We need the rear half of a round camera housing, one on each of five robots a year.

- Datum: ball centre; z along the view, y up; mm.
- Front half: 44 across outside and 40 inside, meeting at z 0. Two 2.2 x 16 tapping screws come through it at x ±11, with their heads seated at z 10.
- Camera board: 29 x 18 x 1.2, rear face at z 1.8. The front half presses on it at the screws.
- The cable, 3.2 thick, leaves straight back. A tug on it must not reach the board's plug.
- The housing swivels on a stud with a 10 mm ball head, centred at y -15.5, z 0, and a 5.5 neck pointing down. The front half has a cone for the head; this half must press it there with a 4 x 2 O-ring. Tilt is 15 degrees each way.
- The foot's top is 23 below the centre.

This half locates everything: the front shell, the board, the cable and the O-ring. I print it in PA12 powder, as five a year pay for no mould and the ribs and pocket come free.

A lip 1.5 mm high enters the front half with 0.25 mm of play and centres it. It is left out at the bottom, where the stud's socket is. Two bosses end at z 1.8 and carry the board. Ribs on them have tapered lips, so the board drops in and centres itself. The 1.7 mm pilot holes run 9.5 mm deep, past the screws' ends at z -6.

The O-ring's pocket has its floor 5.65 mm behind the stud's centre. That squeezes the 2 mm cord by about a quarter against the head, enough to hold the aim and still turn by hand.

At the back, a short nose with a 3.7 mm hole takes the cable. It is threaded before its plug goes on and glued there, so a tug ends in the shell.

The part in CadQuery (millimetres):

```python
"""Grey camera back."""

from math import cos, radians, sin, sqrt, tan
import cadquery as cq

PRINT_PLAY = 0.25  # a side, wherever a face stays as printed
PILOT = {2.2: 1.7, 2.9: 2.3}  # pilot holes of tapping screws
BLACK_D = 47
GREY_D = 44
SHELL = 2
BALL_UP, BALL_SEAT = 31.5, 20.5
STUD_UP, STUD_HEAD, STUD_NECK = 16, 10, 5.5  # the housing swivels on a ball stud
SWIVEL = 15
SOCKET_PAD, SOCKET_SOLE, SOCKET_CONE = 18, 26, 35
NECK_RING = 4
NECK_CORD = 2
NECK_RING_FLOOR = -5.65
MODULE, CRADLE_T = (29, 18), 1.5
MODULE_IN = 19
MODULE_T = 1.2
MODULE_SCREW = 11
LEAD_HOLE = 3.7
BOTH = (-1, 1)


def rod(d, z0, z1, *spots):
    """Upright cylinders from z0 to z1, on the axis or at the given spots."""
    return (
        cq.Workplane("XY", origin=(0, 0, z0))
        .pushPoints(spots or [(0, 0)])
        .circle(d / 2)
        .extrude(z1 - z0)
    )


def back_rod(d, y):
    """A cylinder along the y axis, from y out through the back."""
    return cq.Workplane("XZ", origin=(0, y, 0)).circle(d / 2).extrude(BLACK_D + y)


def block(x0, x1, y0, y1, z0, z1):
    return cq.Workplane("XY", origin=(x0, y0, z0)).box(x1 - x0, y1 - y0, z1 - z0, centered=False)


def turned(*points):
    """Revolves an outline of (radius, z) about the z axis."""
    return cq.Workplane("XZ").polyline(points).close().revolve(360, (0, 0, 0), (0, 1, 0))


MODULE_SCREWS = [(s * MODULE_SCREW, 0) for s in BOTH]
SOCKET_AT = (0, STUD_UP - BALL_UP)
PAD_TOP = -MODULE[1] / 2 - PRINT_PLAY


def stud_socket():
    """The room round the stud's head: a cone in the front half, the O-ring's pocket in the back half, and a mouth that stops the neck."""
    head, c, s = STUD_HEAD / 2, cos(radians(SOCKET_CONE)), sin(radians(SOCKET_CONE))
    wall, pocket = head + PRINT_PLAY, NECK_RING / 2 + NECK_CORD + PRINT_PLAY
    knee, mouth = (head - wall * s) / c, STUD_NECK / 2 / cos(radians(SWIVEL))
    room = turned(
        (0, wall),
        ((head - wall * c) / s, wall),
        (wall, knee),
        (wall, -knee),
        (pocket, pocket - wall - knee),
        (pocket, NECK_RING_FLOOR),
        (0, NECK_RING_FLOOR),
    )
    cone = cq.Solid.makeCone(
        mouth,
        mouth + STUD_HEAD * tan(radians(SWIVEL)),
        STUD_HEAD,
        cq.Vector(0, 0, 0),
        cq.Vector(0, -1, 0),
    )
    return room.union(cq.Workplane(obj=cone))


def neck_pad():
    return back_rod(SOCKET_PAD, PAD_TOP).union(
        back_rod(SOCKET_SOLE, SHELL - BALL_SEAT)  # the wall behind the flat
    )


def cradle(seat):
    """Ribs on the screw bosses, whose tapered lips locate the module."""
    x, y = [size / 2 + PRINT_PLAY for size in MODULE]
    base = cq.Workplane("XY", origin=(0, 0, seat - 2 * CRADLE_T)).pushPoints(MODULE_SCREWS)
    height = 2 * CRADLE_T + MODULE_T
    ribs = base.rect(CRADLE_T, 2 * (y + CRADLE_T)).extrude(height)
    cross_ribs = base.rect(2 * (x + CRADLE_T - MODULE_SCREW), 2 * CRADLE_T).extrude(height)
    pocket = (
        cq.Workplane("XY", origin=(0, 0, seat))
        .rect(2 * x, 2 * y)
        .extrude(MODULE_T, taper=-15)
    )
    return ribs.union(cross_ribs).cut(pocket)


def across(r, z):
    """The point of a ball's outline at height z."""
    return sqrt(r * r - z * z), z


d = GREY_D
split = 0

r = d / 2
inner, seat = r - SHELL, r - MODULE_IN - MODULE_T
lip = across(inner, split + 1.5)[0] - PRINT_PLAY
nose = 3

back = (
    cq.Workplane("YZ")
    .moveTo(*across(r, split))
    .threePointArc(across(r, -r / 2), (0, -r))
    .lineTo(0, split + 1.5)
    .lineTo(lip, split + 1.5)
    .lineTo(lip, split)  # the lip centres the front half
    .close()
    .revolve(360, (0, 0, 0), (0, 1, 0))
)

# the hollow, less its bosses and pads
hollow = (
    cq.Workplane("XZ")
    .moveTo(0, -inner)
    .threePointArc(across(inner, -r / 2), across(inner, split - 3))
    .lineTo(lip - 1.2, split - 1.5)
    .lineTo(lip - 1.2, split + 2)
    .lineTo(0, split + 2)
    .close()
    .revolve(360, (0, 0, 0), (0, 1, 0))
    .cut(rod(6, -r, seat, *MODULE_SCREWS))
    .cut(neck_pad())
)
back = back.cut(hollow)

# strain relief: the lead is threaded without its plug, and glued in
back = back.union(turned((0, 1.5 - r), (0, -r - 2), (nose, -r - 2), (nose + 1.5, 1.5 - r)))
back = back.cut(rod(LEAD_HOLE, -r - 2, 4 - r))

# a flat under the ball, and the socket that the two halves close round the stud
back = (
    back.cut(block(-15, 15, -d, PAD_TOP + 1, split, d))
    .cut(back_rod(BLACK_D, -BALL_SEAT))
    .cut(stud_socket().translate((*SOCKET_AT, 0)))
)

back = (
    back.union(rod(6, seat - 4, seat, *MODULE_SCREWS))
    .union(cradle(seat))
    .cut(rod(PILOT[2.2], seat - 9.5, seat, *MODULE_SCREWS))
)

result = back
```
